The carriage crosses an engraver's gantry and holds its vertical slide. Datum: the cross screw's axis.

Two 10 mm rods run 34 mm above and below it, with four ball bushes, 19 x 29. Rod supports 306 mm apart are the stops; travel is 240 mm or more. The gantry is 20 mm behind. The screw's fixed brass nut has a 22 mm flange with 13 mm flats; a second slides against a 16 mm spring. At the right-hand stop a coupling sweeping 18 mm enters by 10 mm.

The vertical screw is 31 mm ahead, between two 8 mm rods 38 mm apart. Their slider is 34 mm high and travels 40 mm or more. The motor above stands on four M3 pillars on a 31 mm square. Its coupling, also sweeping 18 mm, reaches down to 38 mm above the datum, and the slider is recessed for its end. The 42 mm spindle, centred 74 mm ahead, rises past the top.

The cutter brings 20 N, 107 mm below and 74 mm ahead. 3,000 a year.

So many seats in one piece, 3,000 times a year, point to a moulding in ABS, with the fits reamed afterwards.

Two bushes end to end make it 58 mm wide, which leaves 306 - 58 = 248 mm of travel. Each pair shares one plain bore, so one pass of the reamer lines them up. Shelves 10 mm thick in a height of 100 mm leave 80 mm, and the slider gets 46 mm of travel.

The top shelf reaches 52 mm ahead, past the front motor screws at 46.5 mm and 1 mm short of the spindle's can at 53. The 8 mm rods are pressed through it and stand on a floor in the low shelf, where a 6.5 mm hole lets a punch drive them out.

The fixed nut is sunk 18 mm in a pocket 19 mm wide, so the coupling can enter. The back is open, with ribs of 2 mm and tubes of 1.7 mm round the bushes. It ends 14 mm behind the screw, 6 mm clear of the gantry.

CAD program (FreeCAD, mm):

```python
"""Carriage."""

import math
import FreeCAD as App
import Part
from FreeCAD import Vector

M3_CLEAR = 3.4
M3_WASHER = (3.2, 7, 0.5)
LEAD_IN = 0.5
PRESS = 0.08  # by which a bored or reamed seat in plastic is smaller than its bush or bearing
WALL = 2.5
RIB = 2
SKIN = 3  # over a cored pocket
CORE_DRAFT = 0.6  # of pockets, and of the faces that the mould's slides form
ROOT = 1  # radius at a pocket's floor
POCKET_CORNER = 1.5
Z_ROD_D = 8
Z_ROD_L = 95  # flush with the top shelf, and standing on a floor in the low one
Z_ROD_PRESS = 0.05
Z_SEAT_L = Z_ROD_L - 0.3  # to the drill's cone, which is that floor
KNOCK_OUT = 6.5  # through that floor, for a punch
X_ROD_PITCH = 68
Z_ROD_PITCH = 38
BUSH_D = 19
Z_AHEAD = 31  # Z screw ahead of the X screw
NUT_FLANGE_D = 22
NUT_FLATS = 13
NUT_BARREL_D = 10.2
NUT_HOLES = 16
NUT_PLAY = 0.4  # of the pockets, at their floors
NUT_WALL = 6  # between the two pockets
NUT_WALL_PIN = 2.4  # these core that wall where it meets the outer ones
NUT_WALL_PINS = [(15, 10), (6, 15)]  # two grids, along the flats and across them; the second lies in a wide pocket only
NUT_PILOT = 2.4  # for 2.9 tapping screws
MOTOR_HOLES = 31
CARRIAGE_W = 58
CARRIAGE_H = 100
CARRIAGE_BACK = 14
CARRIAGE_WEB = 11.5
SHELF_T = 10
TOP_SHELF = Z_AHEAD + 21
LOW_SHELF = Z_AHEAD + 9
COUPLING_HOLE = 23
COUPLING_ROOM = 19  # the fixed nut's pocket is so wide, and takes the X coupling at the end of the stroke
X_NUT_SUNK = 18
TUBE_WALL = 1.7  # round a bush or a nut
CARRIAGE_RIBS = 24  # between the two in the back
CARRIAGE_ROOT = 0.8  # of those ribs and the tubes
SHELF_WINDOW = [(15.5, -7), (12.6, -2), (12.6, 6), (3.5, 21)]  # half of the middle one
SHELF_SIDE_WINDOW = [(27, -0.5), (27, 21), (6, 21), (14.8, 6.4), (22, 6.4)]
SHELF_PIN = (3.4, 25.2, -35.4, 7.5)  # cores each shelf beside a rod, from its outer face: across, place from the X screw, deep
RIB_PIN = (2, 6.6, -11, 8)  # likewise each slanting rib's root in the top shelf
SHELF_INSET = 0.15  # of the top shelf's pockets within those windows
M3_WASHER_ROOM = 7.5
PILLAR_PAD = 9  # under the top shelf
PILLAR_GRIP = 4  # between two washers, the upper one sunk flush; at 0.25 N m the shelf bears 14 MPa
X, Y, Z = Vector(1, 0, 0), Vector(0, 1, 0), Vector(0, 0, 1)
SIDES = (-1, 1)


def polar(radius, degrees):
    return radius * math.cos(math.radians(degrees)), radius * math.sin(math.radians(degrees))


def lead_in(d, mouth, way):
    """The cone at the mouth of a bore that runs along way."""
    return Part.makeCone(d / 2 + LEAD_IN, d / 2, LEAD_IN, mouth, way)


def both_sides(half):
    return [*half, *[(-u, v) for u, v in reversed(half)]]


def rectangle(left, right, low, high):
    return [(left, low), (right, low), (right, high), (left, high)]


def lean(height, degrees=CORE_DRAFT):
    """How far a drafted face moves aside over its height."""
    return height * math.tan(math.radians(degrees))


def corners(points):
    """The points of a counterclockwise outline, each with the inward normals of the edges before and after it."""
    points = [Vector(*p) for p in points]
    normals = [Z.cross(q - p).normalize() for p, q in zip(points, points[1:] + points[:1])]
    return list(zip(points, normals[-1:] + normals[:-1], normals))


def shrunk(points, inset):
    """The outline with its edges moved inward, and sharp corners."""
    return [p + (m + n) * (inset / (1 + m.dot(n))) for p, m, n in corners(points)]


def rounded(points, radius, inset=0):
    """A wire along the outline with rounded corners, all of it then moved inward."""
    arcs = []
    for p, m, n in corners(points):
        turn = math.copysign(1, m.cross(n).z)
        centre = p + (m + n) * (turn * radius / (1 + m.dot(n)))
        reach = turn * radius - inset
        arcs.append([centre - v * reach for v in (m, (m + n).normalize(), n)])
    edges = []
    for arc, following in zip(arcs, arcs[1:] + arcs[:1]):
        edges += [Part.Arc(*arc).toShape(), Part.makeLine(arc[2], following[0])]
    return Part.Wire(edges)


def cored(points, depth, corner=POCKET_CORNER, root=ROOT):
    """The room that a drafted core leaves above an outline in XY, with a rounded floor."""
    floor = rounded(points, corner, lean(depth)).translated(Z * depth)
    room = Part.makeLoft([rounded(points, corner), floor], True, True)
    if root:
        room = room.makeFillet(root, [e for e in room.Edges if e.BoundBox.ZMin > depth / 2])
    return room


def cored_bore(d, depth, floor, way):
    """A drafted round room from the point floor, where it is d across."""
    return Part.makeCone(d / 2, d / 2 + lean(depth), depth, floor, way)


def pin_hole(d, depth, mouth, way):
    """A drafted hole; it is d across at its mouth."""
    return Part.makeCone(d / 2, d / 2 - lean(depth), depth, mouth, way)


def oval_pocket(side, depth, flats):
    """A drafted oval pocket from one side of the carriage."""
    mouth, wide = side * CARRIAGE_W / 2, flats / 2 + lean(depth)
    d = NUT_FLANGE_D + NUT_PLAY
    cone = Part.makeCone(d / 2 + lean(depth), d / 2, depth, X * mouth, X * -side)
    floor = mouth - side * depth
    between = [Vector(x, y, -d) for x, y in ((mouth, -wide), (mouth, wide), (floor, flats / 2), (floor, -flats / 2), (mouth, -wide))]
    return cone.common(Part.Face(Part.makePolygon(between)).extrude(Z * (2 * d)))


def nut_pockets(length, sunk, width):
    """Two drafted oval pockets and the wall between them: the fixed nut goes in at the right, into one so wide, and the sprung one from the far side."""
    rooms = [oval_pocket(1, sunk, width), oval_pocket(-1, length - sunk - NUT_WALL, NUT_FLATS + NUT_PLAY)]
    floor = length / 2 - sunk
    rooms.append(cored_bore(NUT_BARREL_D + NUT_PLAY, NUT_WALL, X * (floor - NUT_WALL), X))
    for along, across in NUT_WALL_PINS:
        if across < width:
            for a in SIDES:
                for b in SIDES:
                    rooms.append(pin_hole(NUT_WALL_PIN, NUT_WALL - RIB, Vector(floor, a * across / 2, b * along / 2), -X))
    for side in SIDES:
        rooms.append(pin_hole(NUT_PILOT, NUT_WALL, Vector(floor, 0, side * NUT_HOLES / 2), -X))
    return rooms


MOTOR_CORNERS = [(a * MOTOR_HOLES / 2, b * MOTOR_HOLES / 2) for a in (-1, 1) for b in (-1, 1)]


def web_front(z):
    """The web's front is drafted for the slide that passes up through the low shelf."""
    return -CARRIAGE_WEB - lean(z)


def ended(points, rear):
    """The outline, cut off at y = rear."""
    kept = []
    for before, (x, y), after in zip(points[-1:] + points[:-1], points, points[1:] + points[:1]):
        if y > rear:
            u, v = min(before, after, key=lambda p: p[1])
            x, y = x + (u - x) * (y - rear) / (y - v), rear
        kept.append((x, y))
    return kept


def shelf_windows(z, inset=0):
    """The three openings of a shelf at height z, from the Z screw; two slanting ribs between them brace the rods' bosses."""
    rear = Z_AHEAD + web_front(z) + inset
    outlines = (both_sides(SHELF_WINDOW), SHELF_SIDE_WINDOW, [(-x, y) for x, y in reversed(SHELF_SIDE_WINDOW)])
    return [shrunk(ended(points, rear), inset) for points in outlines]


def front_pocket():
    """In the top shelf, where it overhangs the low one."""
    front, rear = RIB - TOP_SHELF, -LOW_SHELF - SHELF_INSET
    return rectangle(RIB - CARRIAGE_W / 2, CARRIAGE_W / 2 - RIB, front, rear)


def shelf_rooms():
    """The low shelf's windows, and the pockets under the top shelf."""
    top, start = CARRIAGE_H / 2, CARRIAGE_H / 2 - SHELF_T - 1
    low = [cored(points, SHELF_T + 1, root=0).translated(Vector(0, -Z_AHEAD, -top)) for points in shelf_windows(-top)]
    deep = top - SKIN - start
    high = [cored(points, deep, POCKET_CORNER - SHELF_INSET).translated(Vector(0, -Z_AHEAD, start)) for points in shelf_windows(start, SHELF_INSET)]
    high.append(cored(front_pocket(), deep).translated(Z * start))
    pads = [Part.makeCylinder(PILLAR_PAD / 2, PILLAR_GRIP, Vector(x, y - Z_AHEAD, top - PILLAR_GRIP)) for x, y in MOTOR_CORNERS]
    return low + [room.cut(pads) for room in high]


def shelf_pins(end):
    """The small cored holes in the top shelf (1) or the low one (-1)."""
    pins = []
    for d, x, y, depth in (SHELF_PIN, RIB_PIN) if end > 0 else (SHELF_PIN,):
        for side in SIDES:
            pins.append(pin_hole(d, depth, Vector(side * x, y, end * CARRIAGE_H / 2), Z * -end))
    return pins


def tube(z, d):
    """The wall round a bore or an oval pocket at height z; its drafted sides run on to the web."""
    (y, half), deep = polar(d / 2 + TUBE_WALL, 90 - CORE_DRAFT), CARRIAGE_WEB
    section = [(y, half), (y - deep, half + lean(deep)), (y - deep, -half - lean(deep)), (y, -half)]
    points = [Vector(-CARRIAGE_W, u, z + v) for u, v in section]
    arc = Part.Arc(points[3], Vector(-CARRIAGE_W, d / 2 + TUBE_WALL, z), points[0]).toShape()
    return Part.Face(Part.Wire([*Part.makePolygon(points).Edges, arc])).extrude(X * (2 * CARRIAGE_W))


def carriage_back():
    """Three rooms, open to the back; the tubes round the bushes and the nuts cross them."""
    side, inner, deep = CARRIAGE_W / 2 - WALL, CARRIAGE_RIBS / 2, CARRIAGE_BACK + CARRIAGE_WEB - WALL
    high = CARRIAGE_H / 2 - RIB
    nut_tube = tube(0, NUT_FLANGE_D + NUT_PLAY)
    step = CARRIAGE_W / 2 - X_NUT_SUNK - NUT_WALL
    for end, flats in ((CARRIAGE_W, COUPLING_ROOM + NUT_PLAY), (step, NUT_FLATS + 2 * NUT_PLAY)):
        corner = Vector(-CARRIAGE_W, flats / 2 + TUBE_WALL, -NUT_FLANGE_D)
        nut_tube = nut_tube.cut(Part.makeBox(CARRIAGE_W + end, NUT_FLANGE_D, 2 * NUT_FLANGE_D, corner))
    tubes = [tube(-X_ROD_PITCH / 2, BUSH_D), tube(X_ROD_PITCH / 2, BUSH_D), nut_tube]
    rooms = []
    for left, right in ((-side, -inner - RIB), (-inner, inner), (inner + RIB, side)):
        room = cored(rectangle(left, right, -high, high), deep, root=0)
        room = room.rotated(Vector(0, 0, 0), X, 90).translated(Y * CARRIAGE_BACK).cut(tubes)
        rooms.append(room.makeFillet(CARRIAGE_ROOT, [e for e in room.Edges if e.BoundBox.YMax < CARRIAGE_BACK - ROOT]))
    return rooms


def carriage_body():
    """The origin is on the X screw. The shelves' inner faces are drafted toward the front."""
    top, inside = CARRIAGE_H / 2, CARRIAGE_H / 2 - SHELF_T
    profile = [(CARRIAGE_BACK, -top), (CARRIAGE_BACK, top), (-TOP_SHELF, top), (-TOP_SHELF, inside + lean(TOP_SHELF + web_front(inside))), (web_front(inside), inside),
               (web_front(-inside), -inside), (-LOW_SHELF, -inside - lean(LOW_SHELF + web_front(-inside))), (lean(SHELF_T) - LOW_SHELF, -top)]
    points = [Vector(-CARRIAGE_W / 2, y, z) for y, z in profile]
    body = Part.Face(Part.makePolygon(points + points[:1])).extrude(X * CARRIAGE_W)
    rooms = [*carriage_back(), *shelf_rooms(), *nut_pockets(CARRIAGE_W, X_NUT_SUNK, COUPLING_ROOM)]
    for side in SIDES:
        x = side * Z_ROD_PITCH / 2
        rooms.append(cored_bore(KNOCK_OUT, SHELF_T, Vector(x, -Z_AHEAD, top - Z_SEAT_L), -Z))
        rooms.append(lead_in(KNOCK_OUT, Vector(x, -Z_AHEAD, -top), Z))
    rooms += [*shelf_pins(1), *shelf_pins(-1)]
    rooms.append(cored_bore(COUPLING_HOLE, SHELF_T, Vector(0, -Z_AHEAD, inside), Z))
    for x, y in MOTOR_CORNERS:
        mouth = Vector(x, y - Z_AHEAD, top)
        rooms.append(Part.makeCylinder(M3_CLEAR / 2, PILLAR_GRIP, mouth, -Z))
        rooms.append(Part.makeCylinder(M3_WASHER_ROOM / 2, M3_WASHER[2], mouth, -Z))
    for room in rooms:
        body = body.cut(room)
    return body


carriage = carriage_body()

# bores that are cut to size after moulding
bores = []
for h in SIDES:
    d, z = BUSH_D - PRESS, h * X_ROD_PITCH / 2
    bores.append(Part.makeCylinder(d / 2, CARRIAGE_W, Vector(-CARRIAGE_W / 2, 0, z), X))
    for side in SIDES:
        bores.append(lead_in(d, Vector(side * CARRIAGE_W / 2, 0, z), X * -side))
for side in SIDES:
    d, mouth = Z_ROD_D - Z_ROD_PRESS, Vector(side * Z_ROD_PITCH / 2, -Z_AHEAD, CARRIAGE_H / 2)
    bores.append(Part.makeCylinder(d / 2, Z_SEAT_L, mouth, -Z))
    bores.append(lead_in(d, mouth, -Z))
    bores.append(Part.makeCone(d / 2, 0, d / 2 / math.tan(math.radians(118 / 2)), mouth - Z * Z_SEAT_L, -Z))
for tool in bores:
    carriage = carriage.cut(tool)

result = carriage.removeSplitter()
Part.show(result)
```
